Five cables cross the tilting joint of a welding positioner as one round bundle, and clamps hold the bundle where it must not twist. This is the lower half of a clamp. A rubber star, 48.6 mm in diameter and 15 mm long between its end rims, keeps the cables apart and is squeezed by about 0.6 mm, to 48 mm. The bundle's axis lies 60 mm above a flat steel support that has two M6 threads, 66 mm apart. A matching upper half goes on top, and long screws pass through both. A clamp holds up to about 3 kg of cable and, next to the joint, its twist, half a turn each way, all day. Two of the cables carry welding current and may reach 90 °C. 450 a year.

Sixty millimetres of height is needed just to reach the bundle, so the block is a spacer as much as a clamp. Acetal keeps steel away from the welding cables, doesn't chafe rubber, and can be laser-cut from plate in one pass with the half-round seat.

The plate is 15 mm thick, to fit between the star's rims, which stop the bundle from creeping along. The seat is half of a 48 mm circle; the star is slightly larger and gets its squeeze as the halves close.

At 84 mm wide, the 6.6 mm screw holes have 5.7 mm of material on each side, toward the seat and toward the edge. They are drilled through the full 60 mm from the edge of the plate. The screws then press the block straight onto its support, and it needs no fixing of its own.

CAD program (OpenSCAD, mm):

```openscad
// Clamp block. The bundle's axis is the z axis; y points up, and the support is at y = -60.

$fn = 96;

clear_6 = 6.6;  // ISO 273, medium
star_d = 48;
clamp_w = 84;
clamp_t = 15;
clamp_h = 60;
clamp_pitch = 66;
clamp_holes = [for (side = [-1, 1]) [side * clamp_pitch / 2, clamp_t / 2]];
low = -clamp_h;
high = 0;
eps = 0.01;

module half() {
    difference() {
        linear_extrude(clamp_t)
            difference() {
                translate([-clamp_w / 2, low])
                    square([clamp_w, high - low]);
                circle(d = star_d);
            }
        for (p = clamp_holes)
            translate([p[0], high + eps, p[1]])
                rotate([90, 0, 0])
                    cylinder(d = clear_6, h = high - low + 2 * eps);
    }
}

half();
```
